The tilting head of a drone's camera turret needs a body that holds two cameras and a range finder, 174 g in all, and a gyro board of 20 × 16 mm at the back. The datum is the tilt axis at mid-width: the lens barrels point forward, one of 42 mm centred 6 mm up and two of 16 mm centred 32 mm down and 12 mm to either side, with 48 and 20 mm bezels that seat on a common flat 32 mm ahead. Side plates close the head 23 mm to either side, each with three M3 screws at 22 mm ahead and 29 up, 36 aft and 8 up, and 14 aft and 34 down; a fixed ring passes 48 mm above the axis while the head tilts from 20° up to 100° down. Landings reach 3 g, and 60 heads a year are built.

The cameras weigh little, so the shell is about place and swing, not strength. I sinter it in PA12: bosses, pad and odd outline come in one piece without a mould.

Seen from the side it is a 44 mm radius round the axis, which clears the ring by 4 mm. Cut flat at 32 mm, a circle would end 30 mm below the axis, too high for the two small lenses. I therefore square off the lower front quarter down to 44 mm. That corner swings only through the lower half, so it never meets the ring.

The front wall is 5 mm thick to hold the barrels straight, with 0.1 mm round each for adhesive. The rest is 2 mm. The 42 mm hole leaves barely 2 mm at each side, which the side plates back up.

Both sides are open, so cameras and leads can be reached. Six 12 mm bosses take threaded inserts, and a pad at the rear wall carries the gyro. The pad's front face is flat, 34 mm behind the axis. Its back is round and ends in the middle of the wall, 43 mm from the axis, so the pad is joined to the wall over its whole height. A plain block 6 mm thick would not follow the wall: its lower edge, 44.7 mm from the axis, would poke 0.7 mm out through the skin, while its top stood 2 mm off the wall.

The model, in CadQuery:

```python
"""Head shell."""

import math

import cadquery as cq

GLUE = 0.1
HEAD_R = 44
HEAD_FRONT = 32
HEAD_HALF = 23
HEAD_SCREWS = ((-22, 29), (36, 8), (14, -34))
MAIN_LENS, SMALL_LENS = (0, 6, 42, 48), (12, -32, 16, 20)  # x, z, barrel, bezel


def head_body(inset=0):
    r = HEAD_R - inset
    front = -HEAD_FRONT + 2.5 * inset
    return (
        cq.Workplane("YZ")
        .workplane(offset=-HEAD_HALF)
        .moveTo(front, -r)
        .lineTo(0, -r)
        .threePointArc((r, 0), (front, math.sqrt(r**2 - front**2)))
        .close()
        .extrude(2 * HEAD_HALF)
        .edges("|X")
        .edges("<Y")
        .fillet(2)
    )


LENSES = [MAIN_LENS, SMALL_LENS, (-SMALL_LENS[0], *SMALL_LENS[1:])]

shell = head_body().cut(head_body(2))

# pad of the gyro, whose round back ends within the wall
pad = (
    cq.Workplane("YZ")
    .workplane(offset=-12)
    .circle(HEAD_R - 1)
    .extrude(24)
    .intersect(
        cq.Workplane("XY")
        .box(24, 10, 20, centered=(True, False, False))
        .translate((0, HEAD_R - 10, -20))
    )
)
shell = shell.union(pad)

for s in (1, -1):
    screws = cq.Workplane("YZ", origin=(s * HEAD_HALF, 0, 0)).pushPoints(HEAD_SCREWS)
    shell = shell.union(screws.circle(6).extrude(-s * 7))
    shell = shell.cut(screws.circle(4 / 2).extrude(-s * 7))

for x, z, barrel, _ in LENSES:
    shell = shell.cut(
        cq.Workplane("XZ", origin=(x, -HEAD_FRONT, z)).circle(barrel / 2 + GLUE).extrude(-6)
    )

result = shell
```
